This cover closes the front of a forklift's battery bay. Take x rearward from the front axle, y from the centre line (left negative) and z from the floor.

The battery starts at x = 815. The cover rests on two posts, front faces at x = 790, centred at y = ±600, up to z = 1,213. Side walls are at y = ±615 up to z = 1,238 and at y = ±622 above that, the tray's top is at z = 295. A fixed shelf, top at z = 1,384, begins at x = 900; a rubber strip on it, 20 mm wide and 5 mm thick, seals the cover. The mast comes back to x = 752.

A screwed panel, y = −580 to 320 and z = 735 to 1,285, gives access to the battery plug. A wire encoder with two M4 screws 58 mm apart mounts at y = 340, z = 358. The cover comes off forward for battery changes. Outdoors, 150 a year.

The cover only keeps out rain and hands, and two people lift it off, so it is 2 mm DC01 sheet, laser-cut and rolled. One piece forms front and top, with a 100 mm radius between them, so there is no seam between the two where rain lands.

The front lies on the posts at x = 788 to 790 and is held by six M6 screws. It is 1,224 mm wide, 3 mm clear of each wall up to z = 1,238, and starts 3 mm above the tray. The top runs back to x = 928 and laps the shelf by 28 mm. Its underside is 4 mm above the shelf, which squeezes the rubber strip. Above z = 1,238 the walls stand further out, so the bare sheet would let rain in through a 10 mm slit on each side of the top, and through the 3 mm slit between there and the posts' tops at z = 1,213. A closed-cell foam strip 10 mm thick is therefore glued inside each side edge, and stands out past the edge to press on the wall: by 4 mm up to z = 1,238, and by 12 mm above that. It runs from the posts' tops to the rubber strip, and is pared to 5 mm over the shelf, so that no gap stays open at the corner.

The opening is 840 x 490 mm, 30 mm smaller than the panel all round, which leaves a rim for its screws. Sheet of 2 mm can't be tapped, so panel and encoder get holes for rivet nuts. A 15 mm hole behind the encoder lets its cable in. All outer edges are chamfered by 0.5 mm for handling. So are the opening's edges, which as cut would be sharp to a hand that reaches through for the plug.

The part in CadQuery (millimetres):

```python
"""Hood."""

import cadquery as cq

LEG_Z = (120, 280)
EDGE_BREAK = 0.5  # the chamfer on cut edges that a hand can meet
TRAY_Z = (LEG_Z[1], 295)
HOOD_X, HOOD_T, HOOD_TOP, HOOD_R, HOOD_HALF = 788, 2, 1390, 100, 612
HOOD_SCREWS = [(s * 600, z) for z in (400, 750, 1100) for s in (-1, 1)]
HOOD_END = 928
PANEL_Y = (-580, 320)
PANEL_Z = (735, 1285)
PANEL_LAP = 30
PANEL_SCREWS = [(y + s * PANEL_LAP / 2, sum(PANEL_Z) / 2 + 250 * k) for y, s in zip(PANEL_Y, (1, -1)) for k in (-1, 0, 1)]
SIDES = (-1, 1)
CLEAR = {3: 3.4, 4: 4.5, 5: 5.5, 6: 6.6, 8: 9, 10: 11, 12: 13.5, 16: 17.5}
RIVET_HOLE = {4: 6.1, 5: 7.1, 6: 9.1, 8: 11.1}  # for blind rivet nuts, where a wall is too thin to tap
ENCODER_WIDTH, ENCODER_SCREW, ENCODER_AT = 70, 4, (340, 358)
ENCODER_SCREWS = [(ENCODER_AT[0] + s * (ENCODER_WIDTH / 2 - 1.5 * ENCODER_SCREW), ENCODER_AT[1]) for s in SIDES]


def front():
    """A workplane on the hood's front, with y and z as its axes."""
    return cq.Workplane("YZ", origin=(HOOD_X, 0, 0))


def holes(spots, d):
    return front().pushPoints(spots).circle(d / 2).extrude(HOOD_T)


# foam inside its side edges closes the slits to the walls
hood = (
    cq.Workplane("XZ")
    .moveTo(HOOD_X, TRAY_Z[1] + 3)
    .lineTo(HOOD_X, HOOD_TOP - HOOD_R)
    .tangentArcPoint((HOOD_X + HOOD_R, HOOD_TOP), relative=False)
    .lineTo(HOOD_END, HOOD_TOP)
    .lineTo(HOOD_END, HOOD_TOP - HOOD_T)
    .lineTo(HOOD_X + HOOD_R, HOOD_TOP - HOOD_T)
    .tangentArcPoint((HOOD_X + HOOD_T, HOOD_TOP - HOOD_R), relative=False)
    .lineTo(HOOD_X + HOOD_T, TRAY_Z[1] + 3)
    .close()
    .extrude(HOOD_HALF, both=True)
)

opening = (
    front()
    .center(sum(PANEL_Y) / 2, sum(PANEL_Z) / 2)
    .rect(PANEL_Y[1] - PANEL_Y[0] - 2 * PANEL_LAP, PANEL_Z[1] - PANEL_Z[0] - 2 * PANEL_LAP)
    .extrude(HOOD_T)
    .edges("|X")
    .fillet(15)
)

result = (
    hood.cut(opening)
    # the edges along both faces of the sheet
    .edges()
    .filter(lambda e: abs(e.Length() - HOOD_T) > 0.01)
    .chamfer(EDGE_BREAK)  # the opening's too, as a hand reaches through it
    .cut(holes(HOOD_SCREWS, CLEAR[6]))
    .cut(holes(PANEL_SCREWS, RIVET_HOLE[5]))
    .cut(holes(ENCODER_SCREWS, RIVET_HOLE[ENCODER_SCREW]))
    .cut(holes([ENCODER_AT], 15))
)
```
